Bottom sheet of a quadcopter's box frame; a second sheet lies 40 mm above. Positions are x/y from the centre, y aft, mirrored into all quarters unless noted.
- M3 clearance: ribs 100/102.5, 134/36; stays 6/102.5; tray posts 70/48; cable clips 23/79; power board (130 x 92) 59/38.
- Hinge blocks: M3, 20 and 32 inward from 147/118 along 45°, 11.5 either side.
- Leg sockets at 100.3/53.9, outward axis along x, turned 5.5° toward the centreline: M3 at −19.5 and 20.5 along, ±7 across.
- Cover posts: M3 at 145/64.2, 40.8/111.4 (aft), 28.6/110.4 (front), outward axes turned 15.2°, 5.7°, 4° toward the centreline; a key on each, 7 wide, enters the sheet 7.8 to 14 inboard.
- Antennas: 6 mm studs, 74/93.
- Supply socket 13 x 28 at 120/0, left only (+x); M3 at ±19.
- Three leads, 2 to 2.5 mm thick, go down through the sheet to the camera's gimbal, at −6/−78, 4/−69 and 8/−72 only. A fan over a 36 mm hole in the upper sheet, at −110/0 only, draws its air from below through this one.
- Cover inside: waists 144.5 and 117.5, concave radii 236.5 and 401.5. Corners stop 14 short of 147/118.
- Each arm brings 14.1 N m, each leg 28 N m in landings, shared with the upper sheet. 100 yearly, outdoors.

A leg's 28 N m, the largest load, reaches the two sheets as a push and a pull: 28 / 0.0415 m = 675 N in each. Over a strip 23 mm wide in 1.5 mm sheet, less two screw holes, that is about 28 MPa, so strength is no issue and thin sheet will do; the depth of the box gives the stiffness.

I choose 1.5 mm 7075-T6, laser cut, edges brushed and anodised against rain. Everything is a plain through-hole or slot, so one flat cut makes the piece, with no countersinks or threads. M3 holes are 3.4 mm.

Four windows save mass, and let the gimbal's leads and the fan's air through: two of 28 x 30 fore and aft, two of 30 x 44 at the sides, with 8 mm corners. They keep off the diagonals between the arms, and none lies under the power board, which stays shielded from spray below. The outline follows the cover's concave sides 1.5 mm inside them, and its corners are cut 14.5 mm short of the hinge points.

The model, in CadQuery:

```python
"""Lower plate."""

import math
import cadquery as cq

LEAD = 0.5  # each corner is cut back this much further than its hinge block needs
M3_CLEAR = 3.4
LOW, PLATE, GAP = 380, 1.5, 40
LOWER_INSET = 3
LOWER_WINDOWS = [(0, 73, 28, 30), (90, 0, 30, 44)]  # x, y, length, width; in all four quarters, off the loaded diagonals, and none under the power board
WINDOW_R = 8
SPACER_W = 7
SPACER_BOSS = 7
SPACER_FOOT = 14
TENON_PLAY = 0.2
SPACER_X, SPACER_Y = {1: 40, -1: 28}, 62  # back and front differ, so that the canopy and its compass are screwed on one way only
RIB_X = 134
RIB_Y = 102.5
STAY_X = 6
END_RIB, SIDE_RIB = 47, 36  # pitch of the feet
WAIST_X = 146
WAIST_Y = 119
SIDE_RX = 235
SIDE_RY = 400
WALL = 1.5
DRAFT = 3
PIVOT_X = 147
PIVOT_Y = 118
NOSE_BACK = -14
BLOCK_BOLTS = [(x, y) for x in (-20, -32) for y in (-11.5, 11.5)]
CLIP_X = 23
CLIP_Y = 79
SKID_X = 245
TEE_Y = 40
TEE_D = 22
SKID_Z = TEE_D / 2
SPLAY = 21.5
YAW = 5.5
LEG = (LOW - SKID_Z) / math.cos(math.radians(SPLAY))
FOOT_BOLTS = [(x, y) for x in (-19.5, 20.5) for y in (-7, 7)]
POST_X = 70
POST_Y = 48
PCB_BOLT = (59, 38)
INLET_X, INLET, INLET_BOLT = 120, (13, 28), 19
ANTENNA_X = 74
ANTENNA_Y = 93
QUARTERS = [(1, 1), (-1, 1), (-1, -1), (1, -1)]


def sin(degrees):
    return math.sin(math.radians(degrees))


def cos(degrees):
    return math.cos(math.radians(degrees))


def tan(degrees):
    return math.tan(math.radians(degrees))


def four(x, y):
    """A point in every quarter, without doubles."""
    return list(dict.fromkeys((sx * x, sy * y) for sx, sy in QUARTERS))


def corner_reach(u):
    """How far along its diagonal a corner lies that is cut square at u from the pivot."""
    return (PIVOT_X + PIVOT_Y) * cos(45) + u


def waisted(waist_x, waist_y, side_rx, side_ry, reach, radius):
    """Four concave sides between four cut corners."""
    tip = reach * math.sqrt(2)  # where the corner cuts would meet on the axes

    def half_side(waist, side_r):
        """Half the width of a concave side, between its corner cuts."""
        d = (waist + side_r - tip) / math.sqrt(2)
        return (math.sqrt(side_r ** 2 - d ** 2) - d) / math.sqrt(2)

    y1 = half_side(waist_x, side_rx)
    x1 = tip - y1
    x2 = half_side(waist_y, side_ry)
    y2 = tip - x2
    return (
        cq.Workplane("XY")
        .moveTo(x1, -y1)
        .threePointArc((waist_x, 0), (x1, y1))
        .lineTo(x2, y2)
        .threePointArc((0, waist_y), (-x2, y2))
        .lineTo(-x1, y1)
        .threePointArc((-waist_x, 0), (-x1, -y1))
        .lineTo(-x2, -y2)
        .threePointArc((0, -waist_y), (x2, -y2))
        .close()
        .extrude(PLATE)
        .edges("|Z")
        .fillet(radius)
    )


def body_plan(inset, u, radius):
    return waisted(WAIST_X - inset, WAIST_Y - inset, SIDE_RX + inset, SIDE_RY + inset, corner_reach(u), radius)


def skirt_spots():
    """Where the eight canopy screws meet the skirt, in plan: the point on its outside, and the way outward."""
    inset, spots = (PLATE + GAP / 2) * tan(DRAFT), []
    for sx, sy in QUARTERS:
        for centre, radius, across in (
            (cq.Vector(sx * (WAIST_X + SIDE_RX), 0, 0), SIDE_RX + inset, cq.Vector(0, sy * SPACER_Y, 0)),
            (cq.Vector(0, sy * (WAIST_Y + SIDE_RY), 0), SIDE_RY + inset, cq.Vector(sx * SPACER_X[sy], 0, 0)),
        ):
            point = centre + across - centre.normalized() * math.sqrt(radius ** 2 - across.Length ** 2)
            spots.append((point, (centre - point).normalized()))
    return spots


def place(point, way):
    """A place in the plan, with x along the given way."""
    return cq.Location(cq.Plane(origin=point, xDir=way, normal=(0, 0, 1)))


SPACERS = [place(p - way * (WALL + SPACER_BOSS), way) for p, way in skirt_spots()]
CORNERS = [place((sx * PIVOT_X, sy * PIVOT_Y, 0), (sx, sy, 0)) for sx, sy in QUARTERS]
STRUT_WAYS = [cq.Vector(-sx * sin(SPLAY) * cos(YAW), sy * sin(SPLAY) * sin(YAW), 0) for sx, sy in QUARTERS]
TEE_SPOTS = [cq.Vector(sx * SKID_X, sy * TEE_Y, 0) for sx, sy in QUARTERS]
FEET = [place(p + way * LEG, way * -1) for p, way in zip(TEE_SPOTS, STRUT_WAYS)]


def plan_points(places, points):
    return [(p * cq.Location((x, y, 0))).toTuple()[0][:2] for p in places for x, y in points]


def holes(points, diameter):
    return cq.Workplane("XY").pushPoints(points).circle(diameter / 2).extrude(PLATE)


def windows(points, length, width, radius):
    return cq.Workplane("XY").pushPoints(points).rect(length, width).extrude(PLATE).edges("|Z").fillet(radius)


LOWER_RIB_BOLTS = four(STAY_X + 2 * END_RIB, RIB_Y) + four(RIB_X, SIDE_RIB)
BOLTS = (
    plan_points(CORNERS, BLOCK_BOLTS)
    + plan_points(SPACERS, [(0, 0)])
    + plan_points(FEET, FOOT_BOLTS)
    + LOWER_RIB_BOLTS
    + four(POST_X, POST_Y)
    + four(STAY_X, RIB_Y)
    + four(CLIP_X, CLIP_Y)
    + four(*PCB_BOLT)
    + [(INLET_X, INLET_BOLT), (INLET_X, -INLET_BOLT)]
)

plate = body_plan(LOWER_INSET, NOSE_BACK - LEAD, 4)
for x, y, length, width in LOWER_WINDOWS:
    plate = plate.cut(windows(four(x, y), length, width, WINDOW_R))
plate = plate.cut(holes(BOLTS, M3_CLEAR))

# Slots for the spacers' tenons
for s in SPACERS:
    slot = (
        cq.Workplane("XY")
        .center(SPACER_W / 2 - SPACER_FOOT, 0)
        .rect(SPACER_W + 3 * TENON_PLAY, SPACER_W + TENON_PLAY)
        .extrude(PLATE)
    )
    plate = plate.cut(cq.Workplane(obj=slot.val().moved(s)))

plate = plate.cut(holes(four(ANTENNA_X, ANTENNA_Y), 2 * 3.3))
plate = plate.cut(windows([(INLET_X, 0)], INLET[0] + 0.6, INLET[1] + 0.6, 2))

result = plate
```
